- Upright of a desk stand. A strut carrying a 0.5 kg robot hand tilts in it and locks upright, at 45° and level.
- Datum: centre of the post's underside. The tilt axis is 33 mm above it, on a 5 mm pin.
- The strut's end is a 6 mm blade, 15 mm in radius about the axis. An O-ring on each side needs a smooth face 0.1 mm from the blade.
- A hand screw with a 3 mm shank locks the tilt. It threads into the blade 11.5 mm from the axis, straight above it when the hand is upright.
- A 3 mm stop pin, also at 11.5 mm, runs in a groove on the blade's other side. Seen from the axis it sits 20° below level, on the side of the 2 mm pin named below; the top of the blade tilts away from that side.
- From below come an M6 screw, reaching 8 mm in, and a 2 mm pin 9 mm from it, standing 5 mm proud.
- Worst moment about the axis: 1.3 N m.
- 10 a year, indoors.

Everything here follows from the blade. A 6.2 mm slot leaves the 0.1 mm a side that the O-rings need, and its floor at 16.5 mm clears the blade's 15 mm end by 1.5 mm.

The piece is milled from a 6061-T6 block in four set-ups, tumbled and left bright. The foot is 20 × 30 mm. Above 27 mm the head narrows to 12 mm, which leaves two cheeks of 2.9 mm.

One cheek has three 3.1 mm holes at 45° steps for the lock screw. At 1.3 N m the screw presses with 1.3/0.0115 = 113 N, or 13 MPa on the hole's wall, so the thin cheek is enough. The other cheek has a 2.98 mm hole that grips the stop pin.

The M6 thread is 10 mm deep and ends below the slot. The 2.03 mm pin hole lets the post lift off its pin for service.

The part in CadQuery (millimetres):

```python
"""Post."""

from math import cos, radians, sin
import cadquery as cq

PIN_RUN = 2.03
PITCH = {1.6: 0.35, 2: 0.4, 2.5: 0.45, 3: 0.5, 6: 1}
POST_PIN_Y = 9
POST_HALF, POST_HEAD, POST_SHOULDER, PIVOT_H, HEAD_R, SLOT_W, SLOT_FLOOR = 10, 6, 27, 33, 15, 6.2, 16.5
PIVOT_D = 5
INDEX_R = 11.5
INDEX_D = 3
INDEX_STEPS = (90, 135, 180)
STOP_PRESS = 2.98
STOP_ANGLE = 340


def polar(r, angle, centre=(0, 0)):
    return centre[0] + r * cos(radians(angle)), centre[1] + r * sin(radians(angle))


def blind(depth, d):
    profile = [(0, 0), (d / 2, 0), (d / 2, depth), (0, depth + 0.3 * d)]
    return cq.Workplane("XZ").polyline(profile).close().revolve(360, (0, 0), (0, 1))


def tapped(depth, d):
    """A blind thread, with its tap drill run on by two pitches."""
    core = (d - PITCH[d]) / 2
    floor = depth + 2 * PITCH[d]
    profile = [(0, 0), (d / 2, 0), (d / 2, depth), (core, depth), (core, floor), (0, floor + 0.6 * core)]
    return cq.Workplane("XZ").polyline(profile).close().revolve(360, (0, 0), (0, 1))


shoulder_y = HEAD_R - 4.5
post = (
    cq.Workplane("XY")
    .polyline([
        (POST_HALF, shoulder_y), (POST_HEAD, HEAD_R), (-POST_HEAD, HEAD_R), (-POST_HALF, shoulder_y),
        (-POST_HALF, -shoulder_y), (-POST_HEAD, -HEAD_R), (POST_HEAD, -HEAD_R), (POST_HALF, -shoulder_y),
    ])
    .close()
    .extrude(POST_SHOULDER)
)
head = (
    cq.Workplane("YZ")
    .moveTo(-HEAD_R, POST_SHOULDER)
    .lineTo(HEAD_R, POST_SHOULDER)
    .lineTo(HEAD_R, PIVOT_H)
    .threePointArc((0, PIVOT_H + HEAD_R), (-HEAD_R, PIVOT_H))
    .close()
    .extrude(POST_HEAD, both=True)
)
slot = cq.Workplane("XY", origin=(0, 0, SLOT_FLOOR)).rect(SLOT_W, 40).extrude(60 - SLOT_FLOOR)
pivot = cq.Workplane("YZ").center(0, PIVOT_H).circle(PIVOT_D / 2).extrude(POST_HEAD, both=True)
index = (
    cq.Workplane("YZ")
    .pushPoints([polar(INDEX_R, a, (0, PIVOT_H)) for a in INDEX_STEPS])
    .circle((INDEX_D + 0.1) / 2)
    .extrude(-POST_HEAD)
)
stop = (
    cq.Workplane("YZ")
    .pushPoints([polar(INDEX_R, STOP_ANGLE, (0, PIVOT_H))])
    .circle(STOP_PRESS / 2)
    .extrude(POST_HEAD)
)

result = (
    post.union(head)
    .cut(slot)
    .cut(pivot)
    .cut(index)
    .cut(stop)
    .cut(tapped(10, 6))
    .cut(blind(6, PIN_RUN).translate((0, POST_PIN_Y, 0)))
)
```
